Please design the upright panel that braces the wing of a desk fore and aft and carries its cable tray. Datum: the front leg's inner face x = 0, underside of the top z = 0, the panel's user-side face y = 0.

- Cam bolts, 6.8 mm shank, 8 mm behind that face: from the front leg at z = -87, -279, -343; from the top at x = 153 and 377. Their cams, 15 x 12.5 mm, sit 24 mm from the joint.
- A rear leg lies against the hidden face from x = 513. It has pilots for 4.8 mm screws at x = 547, z = -87 and -375. A cam in it at x = 559, z = -24 must stay reachable by screwdriver. The cap of that leg's next cam begins at x = 582.
- Tray: 4.2 mm screws enter 10.5 mm at x = 84, 308 and 532, z = -311; 30 N of cable.

The router, with flat cutters, takes boards up to 1,250 mm. Yearly need: 5,000.

The rear leg's cap limits the length. I saw the board to 580 mm, which leaves room for 1 mm of edging before the cap and gives 67 mm of overlap on the leg. The height is 490 mm.

Since the panel fits the router, its five cam bores get flat floors. At 12.5 mm deep they leave 3.5 mm of a 16 mm board, so melamine-faced MDF of that thickness is enough. Bolt holes of 7 mm run in from the edges.

At the lap, two 5.2 mm holes let the screws pass freely and pull the panel against the leg. A 10 mm hole over the hidden cam admits the screwdriver. The tray's pilots are 2.8 x 11.5 mm and stay blind, so they do not show on the far face.

The part in FreeCAD (millimetres):

```python
"""Short panel."""

from math import radians, tan
import FreeCAD as App
import Part
from FreeCAD import Vector

BOARD_T = 25
LEG_INSET = 25
LEG_Y = 737
PANEL_H, SHORT_T = 490, 16
SHORT_L = 580
CAM_D, CAM_DEPTH, CAM_AXIS, CAM_SET = 15, 12.5, 8, 24
BOLT_HOLE = 7
BOLT_HOLE_L = 18
LEG_CAMS, END_CAMS = (-128, -96, 64), (87, 279, 343)
SHORT_CAMS = (153, 377)
LAP_X, LAP_DROPS = -140, (87, 375)  # screws through the short panel into the rear leg
DRIVER_HOLE = 10  # through the short panel, to the cam that it covers
LAP_HOLE = 5.2
TRAY_PILOT = (2.8, 11.5)
TRAY_X, TRAY_DROP, TRAY_SCREWS = 308, 311, (-224, 0, 224)  # wholly on the short panel, clear of its cams
INNER = LEG_INSET + BOARD_T

LAP_SEATS = [(LEG_Y + LAP_X - INNER, -drop) for drop in LAP_DROPS]
DRIVER_SEAT = (LEG_Y + LEG_CAMS[0] - INNER, -CAM_SET)
SHORT_BORES = [(CAM_SET, -drop) for drop in END_CAMS] + [(x, -CAM_SET) for x in SHORT_CAMS]  # these have flat floors

INWARD = Vector(0, -1, 0)

panel = Part.makeBox(SHORT_L, SHORT_T, PANEL_H, Vector(0, -SHORT_T, -PANEL_H))
for x, z in SHORT_BORES:
    panel = panel.cut(Part.makeCylinder(CAM_D / 2, CAM_DEPTH, Vector(x, 0, z), INWARD))
for x, z in LAP_SEATS:
    panel = panel.cut(Part.makeCylinder(LAP_HOLE / 2, SHORT_T, Vector(x, 0, z), INWARD))
x, z = DRIVER_SEAT
panel = panel.cut(Part.makeCylinder(DRIVER_HOLE / 2, SHORT_T, Vector(x, 0, z), INWARD))

# bolt holes run from the edges into the cam bores
for drop in END_CAMS:
    panel = panel.cut(
        Part.makeCylinder(BOLT_HOLE / 2, BOLT_HOLE_L, Vector(0, -CAM_AXIS, -drop), Vector(1, 0, 0))
    )
for x in SHORT_CAMS:
    panel = panel.cut(
        Part.makeCylinder(BOLT_HOLE / 2, BOLT_HOLE_L, Vector(x, -CAM_AXIS, 0), Vector(0, 0, -1))
    )

# tray pilots end in a drill point
pilot_d, pilot_depth = TRAY_PILOT
pilot = Part.makeCylinder(pilot_d / 2, pilot_depth, Vector(0, 0, 0), INWARD).fuse(
    Part.makeCone(pilot_d / 2, 0, pilot_d / 2 / tan(radians(59)), Vector(0, -pilot_depth, 0), INWARD)
)
for x in TRAY_SCREWS:
    panel = panel.cut(pilot.translated(Vector(TRAY_X + x, 0, -TRAY_DROP)))

result = panel
Part.show(result)
```
